Leads from the robot's base climb to the cabinet through this part, up to seven in one, the thickest 7 mm across; it must keep them off the cut edges of two aluminium plates. Taking the lower plate's underside as zero, that plate reaches to 6 mm and has a 32.4 mm hole, and the upper plate lies from 69 to 75 mm with a 34 mm hole on the same axis. Between them a lidar looks past from 362 mm away, so the part may hide no more than 6 degrees. The load is only the leads' own weight, in dry indoor air, and with two in each robot the yearly need is 400.

A plain tube does everything asked here, so I saw it from PVC conduit, which insulates and has a smooth bore. Conduit of 32 mm fits the lower hole with 0.2 mm all round, enough for glue, and stands free in the upper one with 1 mm, so the plates needn't line up exactly.

From the lidar, 32 mm at 362 mm hides 5.1 degrees. The wall is 1.5 mm and the bore 29. Even if all seven leads were 7 mm thick, they would fill only 7 x 49 / 841 = 41 percent of it, so one can be drawn through past the others.

The length is 79 mm, which leaves 2 mm standing out beyond each plate. With the tube cut flush, a lead bending away at its mouth would rest on the plate's edge. The sawn ends are tumbled to take off their burrs.

The model, in build123d:

```python
"""Cable duct. Takes the harness across the slit and keeps it off the plates' cut edges. z = 0 is its lower end, 2 mm below the lower plate's underside."""

from build123d import *

WALL = 3
SKIRT_TOP = 188
BAND_Z = 215
PLATE_T = 6  # deck and cabinet floor
DECK_TOP = SKIRT_TOP - WALL
DECK_Z = DECK_TOP - PLATE_T
DUCT_D = 32
DUCT_WALL = 1.5
DUCT_RIM = 2
BAND_STANDOFF = 30
FLOOR_Z = BAND_Z + WALL + BAND_STANDOFF
FLOOR_TOP = FLOOR_Z + PLATE_T
DUCT_L = FLOOR_TOP - DECK_Z + 2 * DUCT_RIM
outer = DUCT_D
inner = DUCT_D - 2 * DUCT_WALL
length = DUCT_L
z = 0

with BuildPart() as ring:
    with BuildSketch(Plane.XY.offset(z)):
        Circle(outer / 2)
        Circle(inner / 2, mode=Mode.SUBTRACT)
    extrude(amount=length)

result = ring.part
```
